Round the neck opening of an indoor robot goes a white ring that a child may press on with 30 N, while the head turns and nods above it. On the robot's upright axis, with heights from the floor, the head is a ball of radius 154 centred at 694 whose jaw sweeps down to 596 over the ring, its drive limited to 17 N on a finger there; a shoulder with a 3 mm top ends at 582.5, radius 137.5, and has 3.4 mm holes at radius 130.5 and 0, 45, 135, 180, 225 and 315°, and a round rib at radius 123 to 125 that rises to 588. Between them lies the rim of a black dish that stands on the frame and carries both; it is 2.5 thick and 138 in radius, with its top at 590.5 and 7.2 mm holes at the same six points; yearly need 1,500.

One moulding has to cover the dish's rim, hang the shoulder from it, and stay under the jaw. I make it in white ABS with a 2.5 mm wall, drawn upward.

Its top lies at 593, which leaves about 3 mm under the jaw at its lowest. A finger can be caught there as the face comes down; the drive's limit of 17 N guards it, not the ring. The underside then rests on the dish at 590.5, and the shoulder's rib bears on the dish from below, so the ring cannot lift into the jaw. The bore has radius 126.5, 7.9 mm off the ball, so the moving head cannot rub on it.

Outside, the ring reaches radius 143. An 8 mm lip hangs down to 585, hiding the dish's edge and leaving a 2.5 mm shadow line over the shoulder. The lip's outside leans 3° for draft.

Six bosses, 6.4 mm at the tip, pass the dish's 7.2 mm holes and stand on the shoulder. Hidden 2.9 mm screws come up from below. The pilots are 8.5 mm deep and stop 2 mm under the visible face.

The part in CadQuery (millimetres):

```python
"""Collar."""

import math
import cadquery as cq

THIN_WALL = 2.5
PILOTS = {2.9: 2.4, 3.5: 2.9}  # at the mouth, for thread-forming screws
COLLAR_R, COLLAR_BORE_R, COLLAR_Z, COLLAR_LIP = 143, 126.5, 593, 8
WAIST_Z = 582.5
COLLAR_BOSS_R, COLLAR_BOSS_AT = 130.5, (0, 45, 135, 180, 225, 315)


def tan(angle):
    return math.tan(math.radians(angle))


def polar(r, angle):
    return r * math.cos(math.radians(angle)), r * math.sin(math.radians(angle))


def ring(r, angles):
    return [polar(r, a) for a in angles]


def frustum(d, length, draft):
    """A cone that starts d across on the plane and widens along its normal."""
    return cq.Solid.makeCone(d / 2, d / 2 + length * tan(draft), length)


def boss(screw, length):
    """A screw boss, from its tip on the plane to its root."""
    return frustum(2.2 * screw, length, 0.6)


def pilot(screw, depth):
    return frustum(PILOTS[screw], depth, -0.6)


bosses = cq.Workplane("XY", origin=(0, 0, WAIST_Z)).pushPoints(ring(COLLAR_BOSS_R, COLLAR_BOSS_AT))
foot, under, lean = COLLAR_Z - COLLAR_LIP, COLLAR_Z - THIN_WALL, COLLAR_LIP * tan(3)
collar = (
    cq.Workplane("XZ")
    .polyline([
        (COLLAR_BORE_R, under),
        (COLLAR_R - THIN_WALL - lean, under),
        (COLLAR_R - THIN_WALL, foot),
        (COLLAR_R, foot),
        (COLLAR_R - lean, COLLAR_Z),
        (COLLAR_BORE_R, COLLAR_Z),
    ])
    .close()
    .revolve(360, (0, 0), (0, 1))
)
collar = collar.faces(">Z").edges(cq.selectors.RadiusNthSelector(-1)).fillet(3.5)
collar = collar.faces("|Z").faces(">Z[1]").edges(cq.selectors.RadiusNthSelector(-1)).fillet(1)
collar = collar.union(bosses.eachpoint(boss(2.9, under - WAIST_Z + 1), True))
collar = collar.cut(bosses.eachpoint(pilot(2.9, under - WAIST_Z + 0.5), True))

result = collar
```
